The battery and controller of a walking aid hang at the wearer's waist in a soft bag, and this is its front half, five a year. It is sewn to a zip that runs round a 230 × 155 mm outline with 34 mm corners, 38 mm off the body; from the outline's centre (mm), a pocket 124 wide and 114 high is sewn on its face at (36, -4), standing out 16, and a second zip with tape 10 wide and 100 long at (-90, -4). The contents and their leads reach 21 mm beyond the zip, nothing may stand more than 90 mm off the body, and the bag is opened daily for charging and brushed by the wearer's arm.

The front has to be deeper than 21 mm for the leads, and at most 36 mm, since 38 mm lie behind it and the pocket takes 16. I make it 28 mm deep. With cloth 1.2 mm thick, that leaves 26.8 mm inside, so the leads aren't pressed when the zip closes.

Cloth suits a bag that is opened every day and rubs against an arm. I sew it from panels with darts at the corners, which needs no tooling for five bags a year.

The mouth follows the zip's outline exactly, with the same 34 mm corners, so it can be sewn on without gathers. The edge round the face has a 15 mm radius. It slides past the arm and still leaves a flat field of 200 × 125 mm. The pocket reaches 98 mm to one side and the second zip 95 mm to the other, so both are sewn on flat cloth.

The part in FreeCAD (millimetres):

```python
"""Pouch front."""

import FreeCAD as App
import Part
from FreeCAD import Vector

POUCH, POUCH_CORNER, CLOTH = (230, 155), 34, 1.2
FRONT_D = 28


def bag(w, h, corner, depth, edge, inset=0):
    """A soft tray standing on its open side."""
    w, h, depth = w - 2 * inset, h - 2 * inset, depth - inset
    s = Part.makeBox(w, h, depth, Vector(-w / 2, -h / 2, 0))
    uprights = [e for e in s.Edges if abs(e.CenterOfMass.z - depth / 2) < 0.01]
    s = s.makeFillet(corner - inset, uprights)
    rim = [e for e in s.Edges if abs(e.CenterOfMass.z - depth) < 0.01]
    return s.makeFillet(edge - inset, rim)


POUCH_FRONT = (*POUCH, POUCH_CORNER, FRONT_D, 15)
sizes = POUCH_FRONT

result = bag(*sizes).cut(bag(*sizes, CLOTH))
Part.show(result)
```
